In a small robot's gearbox, a motor's worm turns this compound gear at about 260 rpm. The worm is acetal, single-start, module 0.6, 6 mm in pitch diameter, and crosses at right angles 10.25 mm from the gear's axis; with z = 0 at the worm's axis, a 30-tooth acetal gear of module 0.6, shifted −0.25, takes the drive at 12.6 mm centres between z 2.2 and 4.7. It runs on a fixed 2 mm steel pin between bosses at z −1.7 and 5.2, with reductions of 24:1 in and 12:30 out. A forced wheel puts 0.055 N m on it, 100,000 are wanted a year, and the housing is greased.

With acetal on both sides, PA6 keeps every mesh an unlike pair. The first rim has 24 teeth of module 0.6 and is 3 mm wide, centred on the worm.

Those teeth are straight, so the mould opens without turning. The worm's thread slants by 5.7 degrees, so they touch it over a small patch. At 0.055 / 0.0072 = 7.6 N I accept that, and wear is to be tested.

The 12-tooth pinion is shifted by +0.25 against undercut and reaches z 5, past the whole width of its partner. It is the weak spot: 0.055 / 0.0036 = 15 N over 2.5 mm gives about 15 / (2.5 x 0.6 x 0.25) = 40 MPa, close to what moist nylon stands. It needs a slip test.

A 2.15 mm bore and 0.2 mm at each end let the gear run free.

The part in CadQuery (millimetres):

```python
"""Worm gear."""

from math import acos, cos, pi, radians, sin, tan
import cadquery as cq

FINE = 0.6
WORM_TEETH = 24
PINION_TEETH = 12
SHIFT = 0.25
BACKLASH = 0.06
WORM_GEAR_W = 3
FIRST_TOP = 5
PIN_D = 2
PIN_PLAY = 0.15


def gear_outline(plane, module, teeth, shift=0):
    """Involute teeth of 20 degrees, the first on +x."""
    pitch, pressure = module * teeth / 2, radians(20)
    base, root, tip = pitch * cos(pressure), pitch - (1.25 - shift) * module, pitch + (0.95 + shift) * module
    half = (module * (pi / 2 + 2 * shift * tan(pressure)) - BACKLASH) / (2 * pitch) + tan(pressure) - pressure

    def flank(r, tooth, side):
        roll = acos(min(base / r, 1))
        angle = 2 * pi * tooth / teeth + side * (half - tan(roll) + roll)
        return r * cos(angle), r * sin(angle)

    low = max(base, root)
    middle = (low + tip) / 2
    outline = plane.moveTo(*flank(root, 0, -1))
    for k in range(teeth):
        if base > root:
            outline = outline.lineTo(*flank(base, k, -1))
        outline = (
            outline.threePointArc(flank(middle, k, -1), flank(tip, k, -1))
            .lineTo(*flank(tip, k, 1))
            .threePointArc(flank(middle, k, 1), flank(low, k, 1))
        )
        if base > root:
            outline = outline.lineTo(*flank(root, k, 1))
        if k < teeth - 1:
            outline = outline.lineTo(*flank(root, k + 1, -1))
    return outline.close()


worm_gear = gear_outline(cq.Workplane("XY", origin=(0, 0, -WORM_GEAR_W / 2)), FINE, WORM_TEETH).extrude(WORM_GEAR_W)
pinion = gear_outline(cq.Workplane("XY"), FINE, PINION_TEETH, SHIFT).extrude(FIRST_TOP)

result = (
    worm_gear.union(pinion)
    .faces(">Z")
    .workplane(origin=(0, 0, FIRST_TOP))
    .hole(PIN_D + PIN_PLAY)
)
```
